Each lens of an ophthalmoscope's wheel must stop exactly in the line of sight, and this follower does the locating. It slides radially toward the wheel, whose rim is 4 mm thick and has 28 hollows of 3.9 mm radius, 0.7 mm deep. Taking the bottom of a hollow as datum, two guide walls 5.2 mm apart stand from 1.2 to 3.8 mm out, and a leaf spring bears at 4.3 mm, pressing with about 0.6 N in a hollow and 1.5 N on a crest. The space is 5.3 mm high, with the rim beginning 0.6 mm above its floor. It runs without grease against ABS, in thousands of clicks a year. Production is 40,000 a year.

Thousands of dry clicks against ABS ask for a slippery, hard-wearing plastic, so the button is moulded in acetal.

Its nose has a 3 mm radius. That is smaller than the hollow's 3.9 mm, so it settles on the bottom instead of riding on the two edges, and the spring pulls the wheel to centre. The body is 5 mm wide, with 0.1 mm of play on each side in the guides, and 4.3 mm long, to meet the spring.

At 5 mm high it spans the whole rim and keeps 0.3 mm free in its space, so it cannot tip over the rim's edge. The sides have 0.6° of draft. A 2.5 mm hole, 3.8 mm deep, cores out the middle and leaves walls of about 1 mm, which limits sink on the nose.

CAD program (FreeCAD, mm):

```python
"""Index button."""

import math

import FreeCAD as App
import Part
from FreeCAD import Vector

DRAFT = 0.6
BUTTON_W, BUTTON_L, BUTTON_H, NOSE_R = 5, 4.3, 5, 3

inset = BUTTON_H * math.tan(math.radians(DRAFT))

# Flat sides and back, drafted; the wedge narrows along its Y, which is turned up to Z
button = Part.makeWedge(
    -BUTTON_W / 2, 0, -BUTTON_L, -BUTTON_L + inset, -BUTTON_W / 2 + inset,
    BUTTON_W / 2, BUTTON_H, 1, 1, BUTTON_W / 2 - inset,
)
button.rotate(Vector(0, 0, 0), Vector(1, 0, 0), 90)

# Round nose
nose = Part.makeCone(NOSE_R, NOSE_R - inset, BUTTON_H, Vector(0, NOSE_R, 0))
button = button.common(nose)

# Round hole from the top down to z = 1.2, narrowing toward its floor
hole_depth = BUTTON_H - 1.2
hole = Part.makeCone(
    BUTTON_W / 4 - hole_depth * math.tan(math.radians(1)),
    BUTTON_W / 4,
    hole_depth,
    Vector(0, BUTTON_L / 2 + 0.1, 1.2),
)
button = button.cut(hole)

result = button
Part.show(result)
```
